- The pivot of a drone's folding arm, which also sets the hinge's friction.
- Datum: the hinge's mid height, on the pivot's upright axis.
- Fixed ears: upper from +11.5 to +17.5 mm, bored 6 mm; lower from -17.5 to -11.5 mm, tapped M8 x 1.
- The arm's knuckle turns between them on two plain bushes for a 6 mm pin; the lower one's middle is at -4.4 mm.
- A loose washer, 6.1 mm bore and 12 mm outside, must be pushed up to -11.2 mm and held there. Springs behind it press back with 1200 N.
- Plates close both ends at ±17.5 mm. The lower one has a 5.4 mm hole on the axis for adjustment.
- In flight: 630 N sideways at the lower ear.
- Outdoors, in the wet. 600 a year.

One piece has to pivot, press the springs and be set from below, so it is a stepped screw: an M8 x 1 head, 6 mm long, under a plain stem.

The head's shoulder pushes the washer to -11.2 mm. The fine thread lets the friction be set closely. Medium thread lock, cured before the arm is folded, then holds the setting: the turning arm drags on the shoulder through the washer, and a fifth of a turn back would let out all of the springs' 0.2 mm. A 4 mm hexagon socket, 3.5 mm deep, takes a key through the plate's 5.4 mm hole.

The stem is 5.98 mm across, an easy running fit in the bushes and the upper ear, and ends 0.5 mm below the upper plate. The 630 N acts 10 mm from the lower bush's middle. That is 6.3 N m on 21 mm³, or about 300 MPa of bending.

For that load and for wear it is turned from 420 stainless, hardened to 45 HRC and ground on the stem. The steel also stands rain without plating that would change the fit.

The model, in build123d:

```python
"""Fold pin."""

from build123d import *

GAP = 35
PIN_D = 6
EAR_T = 6
EAR_Z = GAP / 2 - EAR_T
FRICTION_WASHER, DISC_SHIM = (15, 6.2, 1), (12, 6.1, 1)  # diameter, bore, thickness
DISC, DISC_TRAVEL, DISC_SEAT = (12.5, 6.2, 0.7, 1), 0.2, (12.7, 1.8)  # DIN 2093 A 12.5: diameter, bore, thickness, free height; its seat: diameter, depth
KNUCKLE_Z = EAR_Z - FRICTION_WASHER[2]
DISC_Z = DISC_SEAT[1] - KNUCKLE_Z - (DISC[2] + DISC[3] - DISC_TRAVEL)
PIN_THREAD, PIN_KEY = (8, 1, 6), (4, 3.5)  # its head: diameter, pitch, length; hexagon socket: across, deep
PIN_SHOULDER = DISC_Z - DISC_SHIM[2]
UP = (Align.CENTER, Align.CENTER, Align.MIN)


def turned(profile):
    """A body of revolution about z from its (radius, z) corners."""
    with BuildPart() as body:
        with BuildSketch(Plane.XZ) as section:
            Polygon(*profile, align=None)
        revolve(section.sketch, axis=Axis.Z)
    return body.part


def fold_pin_profile():
    (d, pitch, length), stem, top = PIN_THREAD, (PIN_D - 0.02) / 2, GAP / 2 - 0.5
    end = PIN_SHOULDER - length
    return [(0, end), (d / 2 - 0.6 * pitch, end), (d / 2, end + 0.6 * pitch), (d / 2, PIN_SHOULDER - 0.3), (d / 2 - 0.3, PIN_SHOULDER), (stem, PIN_SHOULDER), (stem, top - 0.6), (stem - 0.6, top), (0, top)]


blank, (key, depth) = turned(fold_pin_profile()), PIN_KEY
with BuildPart() as pin:
    add(blank)
    with BuildSketch(Plane.XY.offset(PIN_SHOULDER - PIN_THREAD[2])):
        RegularPolygon(key / 2 + 0.025, 6, major_radius=False)
    extrude(amount=depth, mode=Mode.SUBTRACT)
    with Locations((0, 0, PIN_SHOULDER - PIN_THREAD[2])):  # room for the broach's chips
        Cylinder(key / 2, depth + 0.5, align=UP, mode=Mode.SUBTRACT)

result = pin.part
```
